A pool cleaner's hood needs a cover at each end, over a foam float and above a brush roller. One shape should serve both ends, 40,000 a year.

Positions are from the machine's middle, heights from the floor:

- The top panel ends at y = 131. There its raised middle is about 213 mm high, the skin beside that 206, and it falls to 198 where the side covers begin. Side covers begin at x = ±126.2. The surfaces must meet flush.
- Body bosses for 3.5 mm screws end at y = 105, at (x, z) = (±103, 162) and (0, 185).
- The foam float reaches y = 172 between heights 114 and 153.
- The brush's top is at 104, with its axis at y = 150.
- An oval vinyl label, 140 × 57 mm, goes on the outside near height 147. It can't stretch.
- The space behind must flood and drain freely.
- The handle's foam ring comes to rest on the cover. Sun and chlorine.

Three screws lie deep behind a curved face, so the cover carries three wells that run down to the bosses. They all point along y, and so does the mould's pull. The lower two are 10.6 mm across, enough for a screw head and driver. The upper one is a 15 × 10 mm oblong.

ASA stands the sun, and the skin is mostly 2.4 mm thick. The lower edge is at 114, which leaves 10 mm above the brush.

Vinyl that can't stretch will only lie on a surface curved one way. The label therefore gets its own land, part of a cylinder of 115 mm radius, slightly larger than the oval.

Two raised fields near the top each have three slots of 19 × 2.6 mm, through which air leaves as the hood floods. The slots are cut straight along y, so the two mould halves shut them off without slides. Two shallow 41 × 8 mm marks lie near the lower edge.

The model, in CadQuery:

```python
"""End cover, drawn in its place at the machine's -y end, so the brief's y values are negative here."""

from math import cos, radians, sin, tan
import cadquery as cq

wall = 2.4
seam = 0.4
lean = 1
small_hole = 3.9
ridge = [(0, 235), (50, 230), (100, 217.5), (135, 204), (160, 186), (177, 163), (185, 139), (188, 115), (189, 95)]
spine = [(0, 9, 70, 5), (20, 9, 67, 5), (40, 9, 57, 5), (57, 9, 45, 5.5), (78, 8.5, 35, 6), (100, 8, 29, 6), (135, 7, 24, 6), (155, 6, 22, 4), (172, 4.5, 20, 0), (190, 3, 20, 0)]
hood_x = 126
skirt_z = 114
panel_y = 131
vent_x, vent_z, vent_pitch, vent_size, vent_angle, vent_pad = 97.5, 184.5, 5.5, (19, 2.6), 14, (29, 23)
end_wells = [(-103, 162), (103, 162)]
end_well_d, mid_well_z, mid_well_size, end_boss_y = 10.6, 185, (15, 10), 105
grip_x, grip_z, grip_size = 93.5, 124.5, (41, 8)
label_z = 147
label_size = (140, 57)
label_r = 115
label_y = 183.6
label_tilt = 16
sides = (-1, 1)


def front(y):
    """A workplane on the -y end: across it x, up z."""
    return cq.Workplane("XZ", origin=(0, -y, 0))


def mix(rows, at):
    """The row that lies between two of a table's rows."""
    a, b = next(((a, b) for a, b in zip(rows, rows[1:]) if at <= b[0]), rows[-2:])
    return [u + (v - u) * (at - a[0]) / (b[0] - a[0]) for u, v in zip(a[1:], b[1:])]


def pad(size, r, length):
    """A rounded oblong that stands on z = 0 and widens upwards with the draft."""
    more = length * tan(radians(lean))
    foot, head = (
        cq.Sketch().rect(size[0] + 2 * m, size[1] + 2 * m).vertices().fillet(r + m)
        for m in (0, more)
    )
    return (
        cq.Workplane("XY")
        .placeSketch(foot, head.moved(cq.Location(cq.Vector(0, 0, length))))
        .loft(ruled=True)
        .val()
    )


ridge_line = cq.Edge.makeSpline(
    [cq.Vector(0, -y, z) for y, z in ridge[:0:-1]] + [cq.Vector(0, y, z) for y, z in ridge]
)


def ribs_of_hood(count, last):
    """Even places along the ridge: the point, its outward normal, and the row of the spine there."""
    ribs = []
    for k in range(last + 1):
        point = ridge_line.positionAt(k / count)
        along = ridge_line.tangentAt(k / count)
        ribs.append((point, cq.Vector(0, -along.z, along.y), mix(spine, abs(point.y))))
    return ribs


def hood_face(inset):
    """The end stretch of the hood's skin with its raised spine, inset below the outside."""
    flank = [(-9, 1), (-4.5, 0.86), (0, 0.5), (4.5, 0.14), (9, 0)]
    marks = [17, 28, 37, 41.5, 46, 50.5, 55, 63, 78, 98, 120, 142]
    sections = []
    for point, normal, (crown, half, high) in ribs_of_hood(56, 17):
        inner, outer = half + flank[0][0], half + flank[-1][0]
        across = [(inner * 0.4, 1), (inner * 0.72, 1), *((half + d, h) for d, h in flank), *((outer + (marks[-1] - outer) * f, 0) for f in (0.1, 0.27, 0.5, 0.75, 1))]
        across = [(-x, h) for x, h in across[::-1]] + [(0, 1)] + across
        points = [point + cq.Vector(x, 0, 0) + normal * (high * h - crown * (x / hood_x) ** 2 - inset) for x, h in across]
        below = point - normal * 30
        sections.append(
            cq.Wire.assembleEdges(
                [
                    cq.Edge.makeSpline(points, parameters=[-m for m in marks[::-1]] + [0] + marks),
                    cq.Edge.makeLine(points[-1], below),
                    cq.Edge.makeLine(below, points[0]),
                ]
            )
        )
    # The skin is the largest face of the lofted block
    return max(cq.Solid.makeLoft(sections).Faces(), key=lambda f: f.Area())


def behind_end(inset):
    """All that lies behind the front of the hood."""
    return cq.Solid.extrudeLinear(hood_face(inset), cq.Vector(0, 125, 0))


def end_cover_wells(grow=0, reach=0):
    """The three screw wells, or with grow the tubes round them."""
    r = end_well_d / 2 + grow
    end_well = cq.Solid.makeCone(r, r + 85 * tan(radians(lean)), 85)
    mid_well = pad((mid_well_size[0] + 2 * grow, mid_well_size[1] + 2 * grow), 3.5 + grow, 85)
    return (
        front(end_boss_y + wall - reach)
        .pushPoints(end_wells)
        .eachpoint(lambda at: end_well.moved(at), True, True)
        .pushPoints([(0, mid_well_z)])
        .eachpoint(lambda at: mid_well.moved(at), True, True)
    )


# The raised pads round the vents
half, high = vent_pad[0] / 2, vent_pad[1] / 2
pads = cq.Workplane("XY")
for s in sides:
    corners = [
        (s * vent_x + u, vent_z + v + s * u * tan(radians(vent_angle)))
        for u, v in ((-half, -high), (half, -high), (half, high), (-half, high))
    ]
    outline = cq.Sketch().polygon(corners + corners[:1]).vertices().fillet(4)
    pads = pads.union(front(135).placeSketch(outline).extrude(40, taper=lean))
pads = pads.intersect(behind_end(-0.6))

# The cylinder on which the label lies, and the land cut from it
label_drum = (
    cq.Workplane(
        "YZ",
        origin=(
            0,
            -label_y + label_r * cos(radians(label_tilt)),
            label_z - label_r * sin(radians(label_tilt)),
        ),
    )
    .circle(label_r)
    .extrude(100, both=True)
)
land = (
    front(165)
    .center(0, label_z)
    .ellipse(label_size[0] / 2 + 2, label_size[1] / 2 + 1)
    .extrude(30)
    .intersect(label_drum)
)

grip = pad(grip_size, 3, 25)
grips = (
    front(170)
    .pushPoints([(s * grip_x, grip_z) for s in sides])
    .eachpoint(lambda at: grip.moved(at), True, True)
    .cut(behind_end(1.1))
)

tubes = end_cover_wells(1.8, wall).intersect(behind_end(wall / 2))

cover = (
    cq.Workplane(obj=behind_end(0))
    .intersect(
        cq.Workplane("XY", origin=(0, -panel_y - seam - 80, skirt_z))
        .box(2 * hood_x - seam, 80, 120, centered=(True, False, False))
    )
    .union(pads)
    .union(land)
    .cut(behind_end(wall))
    .union(tubes)
    .cut(grips)
    .cut(end_cover_wells())
)
for s in sides:
    vent = cq.Sketch().rect(*vent_size, angle=s * vent_angle).vertices().fillet(1.2)
    cover = cover.cut(
        front(125)
        .pushPoints([(s * vent_x, vent_z + k * vent_pitch) for k in (-1, 0, 1)])
        .placeSketch(vent)
        .extrude(50)
    )
cover = cover.cut(
    front(end_boss_y - 2)
    .pushPoints([*end_wells, (0, mid_well_z)])
    .circle(small_hole / 2)
    .extrude(8)
)

result = cover
```
